Rain and knocks fall first on the top of this outdoor padlock, and a cap that scratches no paint goes on it from above and stays there. Measured down from the body's flat top, its plan is a rounded kite, 43.6 by 23 mm at 8 mm and tapering 0.5° upward, with a groove 0.6 mm deep from 3 to 5 mm; the lower jacket ends at 8.1 mm, but its lip, 0.7 mm thick against the body, goes up to 6 mm, and its front leaves a gap to fill down to 18.8 mm, 16.6 mm wide 10 mm ahead of the centre and widening inward by 25° a side. Two 8 mm shackle legs slide and turn 15.3 mm either side of the centre, where a 5 mm screw head sits on a 5 mm boss 0.6 mm high, over a hole to keep dry; 100,000 a year.

The cap is an injection moulding in TPE, which gives enough to snap over the body and does not scratch. The top is 1.4 mm thick. A bead inside the skirt drops into the body's groove, with a 45° face so that it strips off the core; the deep core itself has 0.5° of draft.

The skirt is rebated to go over the lower jacket's lip, so water runs down outside the joint. A tongue fills the gap in front. Its edges widen inward at 25°, so the jacket's edges keep it from lifting.

The legs' holes are 9 mm, 0.5 mm clear all round, because the legs move. The middle hole is 4.9 mm, slightly less than the screw's head and boss, and hugs them to keep rain from the hole below. A shallow band is sunk between the legs.

CAD program (FreeCAD, mm):

```python
"""Cap. The body's flat top lies at z = TOP - WALL = 54.6, and the front faces -x."""

from math import cos, radians, sin, tan

import FreeCAD as App
import Part
from FreeCAD import Vector

TOP = 56
SEAM = 46.6
END_R, EDGE_R, FRONT_R, FRONT_FLANK = 7.9, 1.5, 20, 14  # a flank is the slant of the straight sides, in degrees
BACK_R, BACK_FLANK = 18, 27
WALL = 1.4
CAP_STEP = 0.2
SUNK = 0.4
WINDOW_HIGH = 35.8
TONGUE_W = 16.4
BADGE_W = 9.4
CAP_BADGE = 52.1
LEG_HOLE, BAND_W, BAND_DEEP, LINTEL = 9, 8.4, 0.2, 0.6  # the cap's holes, the band sunk between them, and the bevel on the tongue's lower edge
BEAD_H = 2
BEAD_SLOPE = 25
BEAD_RELEASE = 45
CAP_BEAD = 51.6
LIP_H, TONGUE_X, DOVETAIL = 2, -10, 25  # the cap's skirt holds the lower jacket's lip, and the lower jacket holds the tongue's edges
DRAFT = 0.5
LEG = 15.3
CROWN = 85.8
HEAD_D = 5
FIT = 0.1
PLAY = 0.15
FAR = 16  # outside the lock, along x


def plan(inset, z):
    """The jacket's plan at z, set in by inset: four arcs and the straight sides between them."""
    a, b = radians(FRONT_FLANK), radians(BACK_FLANK)
    front = (FRONT_R - END_R - LEG * sin(a)) / cos(a)
    back = (END_R + LEG * sin(b) - BACK_R) / cos(b)
    arcs = [
        Part.makeCircle(r - inset, Vector(x, y, z), Vector(0, 0, 1), start, end)
        for x, y, r, start, end in (
            (front, 0, FRONT_R, 180 - FRONT_FLANK, 180 + FRONT_FLANK),
            (0, -LEG, END_R, 180 + FRONT_FLANK, 360 - BACK_FLANK),
            (back, 0, BACK_R, -BACK_FLANK, BACK_FLANK),
            (0, LEG, END_R, BACK_FLANK, 180 - FRONT_FLANK),
        )
    ]
    edges = []
    for arc, following in zip(arcs, arcs[1:] + arcs[:1]):
        edges += [arc, Part.makeLine(arc.Vertexes[-1].Point, following.Vertexes[0].Point)]
    return Part.Wire(edges)


def prism(inset, z0, z1, taper=0):
    """The jacket's plan, set in by inset, from z0 to z1; it narrows toward z1 by taper."""
    narrowed = inset + abs(z1 - z0) * tan(radians(taper))
    return Part.makeLoft([plan(inset, z0), plan(narrowed, z1)], True, True)


def sunk(corners, floor):
    """What a panel with these (y, z) corners takes off the jacket's front, down to the solid floor."""
    points = [Vector(0, y, z) for y, z in corners]
    panel = Part.Face(Part.makePolygon(points + points[:1]))
    return panel.extrude(Vector(-FAR, 0, 0)).cut(floor)


def badge(z, edge):
    """Corners of a trapezium that widens at 45 degrees from z to the jacket's edge."""
    wide = BADGE_W / 2 + abs(edge - z)
    return [(-BADGE_W / 2, z), (BADGE_W / 2, z), (wide, edge), (-wide, edge)]


def bead(catch, lead):
    """A snap bead round the inside of the jacket. Its face at catch slopes enough to strip off the core."""
    return (
        prism(WALL - SUNK, lead, catch)
        .cut(prism(WALL - PLAY, lead, catch, BEAD_SLOPE))
        .cut(prism(WALL - PLAY, catch, lead, BEAD_RELEASE))
    )


def tongue():
    """The room of the cap's tongue, a dovetail that widens inward."""
    top = SEAM + LIP_H + FIT
    slant = radians(DOVETAIL)
    outlines = []
    for z in (top, WINDOW_HIGH):
        inset = (top - z) * tan(radians(DRAFT))
        x0, x1 = inset - FAR, -inset
        outer, inner = (TONGUE_W / 2 + (x - TONGUE_X) * tan(slant) - inset / cos(slant) for x in (x0, x1))
        points = [Vector(x0, -outer, z), Vector(x1, -inner, z), Vector(x1, inner, z), Vector(x0, outer, z)]
        outlines.append(Part.makePolygon(points + points[:1]))
    return Part.makeLoft(outlines, True, True)


def cap_outside():
    body = prism(-CAP_STEP, WINDOW_HIGH, TOP, DRAFT)
    body = body.makeFillet(EDGE_R, [e for e in body.Edges if all(v.Z > TOP - 0.01 for v in e.Vertexes)])
    body = body.cut(sunk(badge(CAP_BADGE, TOP), prism(SUNK - CAP_STEP, WINDOW_HIGH, CROWN, DRAFT)))
    # band between the legs
    return body.cut(Part.makeBox(BAND_W, 2 * LEG, 2 * BAND_DEEP, Vector(-BAND_W / 2, -LEG, TOP - BAND_DEEP)))


cap = cap_outside().cut(prism(WALL - FIT, WINDOW_HIGH, TOP - WALL, DRAFT))

# below the seam only the tongue stays; the skirt is rebated for the lower jacket's lip
below = (
    Part.makeBox(2 * FAR, 4 * FAR, SEAM, Vector(-FAR, -2 * FAR, 0))
    .fuse(prism(WALL / 2, SEAM, SEAM + LIP_H + FIT))
    .cut(tongue())
)
cap = cap.cut(below)

lintel = (WINDOW_HIGH + LINTEL + FIT, WINDOW_HIGH)
cap = cap.cut(prism(-WALL, *lintel).cut(prism(-CAP_STEP - FIT, *lintel, 45)))
cap = cap.fuse(bead(CAP_BEAD, CAP_BEAD - BEAD_H))

for y in (LEG, -LEG):
    cap = cap.cut(Part.makeCylinder(LEG_HOLE / 2, 2 * WALL, Vector(0, y, TOP - 2 * WALL)))
# hugs the screw's head and boss, and keeps the rain out of the hole below
cap = cap.cut(Part.makeCylinder((HEAD_D - FIT) / 2, 2 * WALL, Vector(0, 0, TOP - 2 * WALL)))

result = cap.removeSplitter()
Part.show(result)
```
